Two end frames, 198 mm apart, carry the deck of a bag gripper under its top plate. Along each side, between the frames, we want a plate that stops the bridge from racking.

The deck is at height 0 and the top plate's underside at 125. The end frames' legs are 25 wide but lean inward, which leaves an upright strip 15 wide for the plate's ends, and the top plate is 10 thick. When the machine slews hard, each side takes about 390 N along its length, between top and deck.

The gripper rides at the end of a 2.1 m arm, so please keep it light. The fitter should also be able to see the air fittings inside the bridge without taking it apart. We build 240 of these plates a year.

A rectangle of 198 × 125 fills the space and can be welded on all four edges. I use 5 mm S235, laser cut.

Racking needs little material, so four upright slots of 28 × 80 are cut at a pitch of 46. They remove over a third of the plate and open a view of the fittings. What remains is five uprights, 16 to 18 wide, tied by bands of 22.5 along the top and bottom.

With the ends held, each upright takes 78 N over a free height of 80. That is 3,100 N mm, and the narrowest upright has 5 × 16² / 6 = 213 mm³, so the stress is 15 MPa. The slots have 5 mm corner radii to avoid notches. The middle upright also has two 5 mm holes, at heights of 25 and 43.

The model, in CadQuery:

```python
"""Bridge side, drawn lying flat: x runs along it from its middle, y is the height above the deck."""

import cadquery as cq

BRIDGE_L = 222
BRIDGE_H = 150
ARCH_T = 12
ROOF_T = 10
CHEEK_T = 5
CHEEK_SLOT = (28, 80)
CHEEK_PITCH = 46
CHEEK_HOLE = 5
CHEEK_HOLE_HEIGHTS = (25, 43)
MOUNT_T = 15
ROOF_L, CHEEK_H = BRIDGE_L - 2 * ARCH_T, BRIDGE_H - MOUNT_T - ROOF_T

slots = (
    cq.Workplane("XY")
    .center(0, CHEEK_H / 2)
    .rarray(CHEEK_PITCH, 1, 4, 1)
    .rect(*CHEEK_SLOT)
    .extrude(CHEEK_T)
    .edges("|Z")
    .fillet(5)
)

cheek = (
    cq.Workplane("XY")
    .box(ROOF_L, CHEEK_H, CHEEK_T, centered=(True, False, False))
    .cut(slots)
    .faces(">Z")
    .workplane(origin=(0, 0, 0))
    .pushPoints([(0, y) for y in CHEEK_HOLE_HEIGHTS])
    .hole(CHEEK_HOLE)
)

result = cheek
```
